Two links tie the jaws of a grapple together, and this pin joins them to one jaw, 150 a year. Measured from the middle of the joint, the jaw's two lugs lie from 33.5 to 58.5 mm on each side, with hardened bushes of 45 mm bore. The links lie outside them, from 60.2 to 85.2 mm, with plain 45 mm bores.

The pin must turn with the links and wear only in the bushes. Each link has an M10 tapped hole 32 mm from the pin's axis for a lock screw with a 16 mm head. When one jaw is blocked, each link pulls or pushes with up to 117 kN. A fixed boss passes 3.7 mm outside the links, 42 mm from the pin's axis. The pin is drawn sideways, in the field, whenever the cylinder comes out.

Each link's force acts 27 mm outside its lug, so the pin bends with 117 kN x 26.7 mm = 3.1 kN m. In a 45 mm shank that is 350 MPa. Even S355 steel would be past its yield of 335 MPa, and it would also wear in the bushes, so the pin is 42CrMo4, turned, with the shank induction-hardened and ground.

The shank is 171 mm long, half a millimetre more than over the links, and 0.07 mm under size to slide in by hand. Its end tapers by 2 mm in diameter over 3 mm, to find the holes.

The head is 56 mm across and 8 mm thick, which stays clear of the boss. A round notch in its rim takes the lock screw's head and ties the pin to the link. The far end has an M12 thread for an end plate. An undercut beside the head, 44.2 mm across, lets the grinding wheel run out. Its corner at the head has a radius of only 0.3 mm. With the 1.5 mm of its other end, it would start 0.5 mm from the head and leave a ring of full shank diameter there, which the wheel cannot reach.

CAD program (CadQuery, mm):

```python
"""Link pin. z = 0 is the head's inner face, which lies on a link's outer face, 85.2 mm from the middle of the joint; the shank runs up from it."""

import cadquery as cq

RUN = 0.07
PITCH = {6: 1, 8: 1.25, 10: 1.5, 12: 1.75, 16: 2}
TAP_DRILL = {6: 5, 8: 6.8, 10: 8.5, 12: 10.2, 16: 14}
SHIM_T = 1.5
SHIM_PLAY = 0.25
LUG_T = 25
LUG_Y = 33.5
PIN_D, PIN_HEAD_D, PIN_HEAD_T = 45, 56, 8
LOCK_AT = 32
LOCK_NOTCH = 17
END_SCREW = 12
END_THREAD = 23
LINK_T = 25
LINK_Y = LUG_Y + LUG_T + SHIM_T + SHIM_PLAY

LINK_PIN_L = 2 * (LINK_Y + LINK_T + SHIM_PLAY)
PIN_NOSE = (2, 3)  # lead-in: less in diameter, over this length
UNDERCUT = (3, 0.4, 0.3)  # for the grinding wheel: width, depth, and a corner radius at the shoulder that leaves no ring of shank there


def undercut(d, start):
    """The ring of a rounded relief that starts at a shoulder."""
    width, depth, corner = UNDERCUT
    root, outer = d / 2 - depth, (d + width) / 2
    return (
        cq.Workplane("XZ")
        .moveTo(root + corner, start)
        .lineTo(outer, start)
        .lineTo(outer, start + width)
        .lineTo(root + width / 2, start + width)
        .tangentArcPoint((root, start + width / 2), relative=False)
        .lineTo(root, start + corner)
        .tangentArcPoint((root + corner, start), relative=False)
        .close()
        .revolve(360, (0, 0), (0, 1))
    )


length = LINK_PIN_L
shank_r = (PIN_D - RUN) / 2
head_r = PIN_HEAD_D / 2

pin = (
    cq.Workplane("XZ")
    .polyline([
        (0, length),
        (shank_r - PIN_NOSE[0] / 2, length),
        (shank_r, length - PIN_NOSE[1]),
        (shank_r, 0),
        (head_r, 0),
        (head_r, 1 - PIN_HEAD_T),
        (head_r - 1, -PIN_HEAD_T),
        (0, -PIN_HEAD_T),
    ])
    .close()
    .revolve(360, (0, 0), (0, 1))
    .cut(undercut(PIN_D, 0))
)

# blind tapped hole, drilled three pitches deeper
pin = (
    pin.faces(">Z").workplane(origin=(0, 0, length))
    .hole(TAP_DRILL[END_SCREW], END_THREAD + 3 * PITCH[END_SCREW])
    .faces(">Z").workplane(origin=(0, 0, length))
    .hole(END_SCREW, END_THREAD)
)

notch = cq.Workplane("XY", origin=(LOCK_AT, 0, -PIN_HEAD_T)).circle(LOCK_NOTCH / 2).extrude(PIN_HEAD_T)

result = pin.cut(notch)
```
